We need the front and sides of a light panel's housing. Datum: middle of the face's outside; y up, z inward.

- Sixteen modules, centred at x ±119.25 and y ±116, ±348, ±580, ±812. Each is a 9 x 10 grid, pitch 26.5 x 22.5, with lenses 17.2 across. Places 2, 5 and 8 of its first and last rows take M3 pillars with 5.4 barrels instead. Aluminium profiles on the pillars stiffen the face.
- Welded caps close the ends: 1,890 x 505 outside, R15 corners, 25 mm legs down the sides.
- A cover seats 64 mm behind the datum, with M3 screws at x ±238.5, every 160 mm from y 0 to ±800. M6 star knobs at y -843 and M6 bolts at y -907 enter there too, into nuts on angles welded inside, and hold the panel on its stand.
- Touchscreen in the -x side, centred at y 525, z 32: 43 x 57 visible, four M3 pillars 42 x 79 apart.
- M4 stud for the mains earth, clinched into the -x side at y -434, z 38, its seat inside kept free of paint.
- Sixteen fans blow out through the sides: 25 cm² each, proof against a 12 mm finger.

Dry rooms, 1,000 a year.

With 1,344 lens holes and hundreds of slots, this is work for a turret punch, followed by four straight bends. I use 1 mm DC01 steel, powder coated with the earth stud and its seat masked; the profiles behind the face give it its stiffness.

The lens holes are 18 mm, 0.4 clear all round, and leave webs of 4.5 mm at the narrowest. The pillars and the cover's threads are clinched into plain round holes, which saves welding on thin sheet.

The sides fold back into 21 mm returns that carry the cover. They stop 25.2 mm short of each end, where the caps' legs take over, and the face runs on alone with its round corners. Small reliefs end the bends.

The vents are slots 40 x 5, 8 mm apart, in groups of ten. Thirteen groups a side, with a gap at the touchscreen, give 31 cm² a fan, and 5 mm keeps a finger out.

The part in CadQuery (millimetres):

```python
"""Front shell."""

import cadquery as cq

HEIGHT, WIDTH, DEPTH, CORNER = 1890, 505, 65, 15
SHEET = 1
LONG_BEND = 4
SIDE_RETURN = 21
END_LEG = 25
SEAM, RELIEF = 0.2, 1.5  # the caps' seams are drawn as fitted, before they are welded shut and ground
SIDE_L = HEIGHT - 2 * (END_LEG + SEAM)
M6_LOOSE = 8
POST_D = 5.4
NUT_D = 4.2
VENT_L, VENT_W, VENT_PITCH, VENT_SLOTS, VENT_GROUP = 40, 5, 8, 10, 124
VENTS = [k * VENT_GROUP for k in range(-7, 8) if k not in (0, 4)]
SCREEN_Y, SCREEN_W, SCREEN_H = HEIGHT / 2 - 420, 43, 57  # window of a 2.8 inch touchscreen
SCREEN_HOLES = [(u, v) for u in (-21, 21) for v in (-39.5, 39.5)]
MOUNT_X, KNOB_Z = 238.5, 102  # axis of the star knobs, from the panel's middle and bottom
BOLT_DROP = 64  # a bolt under each knob keeps the panel from rocking
MOUNT_Y = KNOB_Z - HEIGHT / 2
MOUNT_HOLES = [(s * MOUNT_X, MOUNT_Y - drop) for drop in (0, BOLT_DROP) for s in (1, -1)]
COVER_PITCH = 160
SIDE_SCREWS = [(s * MOUNT_X, k * COVER_PITCH) for s in (-1, 1) for k in range(-5, 6)]
SHELL_EARTH = (-3.5 * VENT_GROUP, 38)
STUD_D = 4
COLUMN_PITCH, ROW_PITCH, MODULE_PITCH = 26.5, 22.5, 232
MODULE_X = 4.5 * COLUMN_PITCH
ROWS = [(k - 3.5) * MODULE_PITCH for k in range(8)]
GRID = {(c, r): ((c - 4) * COLUMN_PITCH, (4.5 - r) * ROW_PITCH) for r in range(10) for c in range(9)}
POSTS = [GRID[c, r] for r in (0, 9) for c in (1, 4, 7)]
LENSES = [p for p in GRID.values() if p not in POSTS]
LENS_HOLE = 18
MODULES = [(s * MODULE_X, y) for y in ROWS for s in (1, -1)]
SIDE = cq.Plane((-WIDTH / 2, SCREEN_Y, (DEPTH - SHEET) / 2), xDir=(0, 0, -1), normal=(1, 0, 0))  # at the screen


def on_modules(places):
    return [(mx + x, my + y) for mx, my in MODULES for x, y in places]


deep, edge = DEPTH - SHEET, LONG_BEND + SHEET
upright = (True, True, False)
walls = (
    cq.Workplane()
    .box(WIDTH, SIDE_L, deep, centered=upright)
    .edges("|Y")
    .fillet(edge)
    .faces("|Y")
    .shell(-SHEET)
    .cut(cq.Workplane().box(WIDTH - 2 * SIDE_RETURN, SIDE_L + 2, deep, centered=upright))
    .cut(cq.Workplane().box(WIDTH - 2 * edge, SIDE_L + 2, deep, centered=True))
)
vents = (
    cq.Workplane("YZ", origin=(-WIDTH, 0, 0))
    .pushPoints([(y + (k - (VENT_SLOTS - 1) / 2) * VENT_PITCH, deep / 2) for y in VENTS for k in range(VENT_SLOTS)])
    .slot2D(VENT_L, VENT_W, 90)
    .extrude(2 * WIDTH)
)
screen = (
    cq.Workplane(SIDE)
    .rect(SCREEN_W, SCREEN_H)
    .pushPoints(SCREEN_HOLES)
    .circle(POST_D / 2)
    .extrude(SHEET)
)
return_holes = (
    cq.Workplane(origin=(0, 0, deep - SHEET))
    .pushPoints(SIDE_SCREWS)
    .circle(NUT_D / 2)
    .pushPoints(MOUNT_HOLES)
    .circle(M6_LOOSE / 2)
    .extrude(SHEET)
)
earth = cq.Workplane("YZ", origin=(-WIDTH / 2, 0, 0)).moveTo(*SHELL_EARTH).circle(STUD_D / 2).extrude(SHEET)
walls = walls.cut(vents).cut(screen).cut(return_holes).cut(earth)

# its ends reach out beside the long bends, and the end caps stand on them
face = (
    cq.Workplane()
    .rect(WIDTH, HEIGHT)
    .pushPoints(on_modules(LENSES))
    .circle(LENS_HOLE / 2)
    .pushPoints(on_modules(POSTS))
    .circle(POST_D / 2)
    .extrude(SHEET)
    .edges("(>X or <X) and |Z")
    .fillet(CORNER)
    .cut(cq.Workplane().rarray(WIDTH, 1, 2, 1).rect(2 * edge, SIDE_L).extrude(SHEET))
    .cut(cq.Workplane().rarray(WIDTH, SIDE_L + RELIEF, 2, 2).rect(2 * (edge + SHEET), RELIEF).extrude(SHEET))
)

result = face.union(walls)
```
